- Closes the underside of a rover's body, 265 mm above ground that has rocks on it; it will scrape now and then.
- Datum: the rover's centre, x along, y across. All is symmetrical about both.
- Two frame rails run along y ±170, to x ±470, with slots for M8 nuts.
- Four pairs of upright plates have M5 threads at x ±477.5 and ±622.5, y ±360.
- M5 nuts: at x ±80, y ±622 on the side skirts; at x ±640, y 0, ±210 and ±420 on the end collars.
- The skirts' outer faces have corners at (±126, ±638) and (±434, ±460) and run on at y ±460; the sheet is 2 mm thick.
- The legs swing down through bays from x 485 to 615, outboard of walls at y 323.
- The end covers begin at x ±653.
- Ash and splashes from below. One a year.

One flat sheet can reach every fixing point, so it has no seam of its own for ash and water to find. It is laser cut, with no folds.

The outline follows the skirts' inner faces with a 0.5 mm gap and ends at x ±650, which makes it 1,300 × 1,271 mm. That is just too wide for a 1,250 mm sheet, so it comes from a 1,500 mm one. Four notches, 130 mm wide, open the leg bays as far as the walls at y 323. Their inner corners have a 3 mm radius, so no crack starts there.

Left open, the gap along the skirts would be over 2 m of slit, 0.5 mm wide, that lets ash and splashes into the body. So once the plate is screwed on, the gap is filled from below with neutral-cure silicone, pressed in to the plate's full 3 mm and wiped flush so that rocks don't scrape it off; a thin snap-off blade, 0.4 mm thick, frees the plate again.

I choose 5052-H32, which stands weather uncoated, 3 mm thick. Between a rail and the skirt's waist more than 400 mm is unsupported; a hard landing on a rock may dent it, and I accept that in a plate that unscrews.

Sixteen 9 mm holes take M8 screws into the rails, and twenty-two 5.5 mm holes take the M5s. The underside's edges are broken, because hands reach there.

The model, in build123d:

```python
"""Belly plate."""

from math import atan2, degrees, radians, tan
from build123d import *

LEG_X = 550
SHEET, BELLY_T, SEAM = 2, 3, 0.5
SIDE_Y, WAIST_X, WAIST_Y, FLARE_X = 460, 126, 638, 434
DECK_END = 650
SEAM_SCREW_X = 640
LAP_SCREW_Y = (-420, -210, 0, 210, 420)
BAY = 130
PLATE_T = 15
BAY_IN, BAY_OUT = LEG_X - BAY / 2, LEG_X + BAY / 2
INNER_X = BAY_IN - PLATE_T / 2
OUTER_X = BAY_OUT + PLATE_T / 2
RAIL_Y = 170
WALL_Y = 318
WALL_T = 10
BELLY_SCREW_Y = 360
BELLY_RAIL_X = (60, 180, 300, 420)
LUG_SCREW_X = 80
ANGLE_HOLE = 14
CLEAR = {3: 3.4, 4: 4.5, 5: 5.5, 6: 6.6, 8: 9, 10: 11, 12: 13}
Z = Vector(0, 0, 1)
CUT = Mode.SUBTRACT
UNDER = (Align.CENTER, Align.CENTER, Align.MAX)
BOTH = (-1, 1)


def at(origin, z=Z, x=None):
    return Location(Plane(origin, x_dir=x, z_dir=z))


def outline(plane, *points):
    """A closed outline: (u, v), or (u, v, corner radius)."""
    if sum(a[0] * b[1] - b[0] * a[1] for a, b in zip(points, points[1:] + points[:1])) < 0:
        points = points[::-1]
    with BuildSketch(plane) as sketch:
        Polygon(*[point[:2] for point in points], align=None)
        for point in points:
            if len(point) > 2:
                fillet(sketch.vertices().sort_by_distance(point[:2])[0], point[2])
    return sketch.sketch


def drill(places, d, depth):
    """Holes that enter at each place, against its z."""
    with Locations(*places):
        Cylinder(d / 2, depth, align=UNDER, mode=CUT)


def spots(points, z, way=Z):
    return [at((*point, z), way) for point in points]


FLARE = degrees(atan2(WAIST_Y - SIDE_Y, FLARE_X - WAIST_X))


def waist_outline(inward):
    """The x of the waist's corner and of the flare's, on a line that runs inside the skirt."""
    shift = inward * tan(radians(FLARE / 2))
    return WAIST_X - shift, FLARE_X - shift


LUG_SCREWS = [(sx * LUG_SCREW_X, sy * (WAIST_Y - SHEET - ANGLE_HOLE)) for sx in BOTH for sy in BOTH]
LAP_SCREWS = [(SEAM_SCREW_X, y) for y in LAP_SCREW_Y]
BELLY_SCREWS = [(sx * x, sy * BELLY_SCREW_Y) for sx in BOTH for sy in BOTH for x in (INNER_X, OUTER_X)]
BELLY_RAIL_SCREWS = [(sx * x, sy * RAIL_Y) for x in BELLY_RAIL_X for sx in BOTH for sy in BOTH]
BELLY_LAP_SCREWS = [(sx * x, y) for sx in BOTH for x, y in LAP_SCREWS]

inset = SHEET + SEAM  # the seam is filled with silicone once the plate is screwed on
waist, flare = waist_outline(inset)
edge, notch = SIDE_Y - inset, WALL_Y + WALL_T / 2
quarter = [(DECK_END, edge), (BAY_OUT, edge), (BAY_OUT, notch, 3), (BAY_IN, notch, 3), (BAY_IN, edge), (flare, edge), (waist, WAIST_Y - inset)]
half = quarter + [(-point[0], *point[1:]) for point in quarter[::-1]]
with BuildPart() as belly:
    extrude(outline(Plane.XY, *half, *[(-point[0], -point[1], *point[2:]) for point in half]), BELLY_T)
    drill(spots(BELLY_SCREWS + LUG_SCREWS + BELLY_LAP_SCREWS, BELLY_T), CLEAR[5], BELLY_T)
    drill(spots(BELLY_RAIL_SCREWS, BELLY_T), CLEAR[8], BELLY_T)

result = belly.part
```
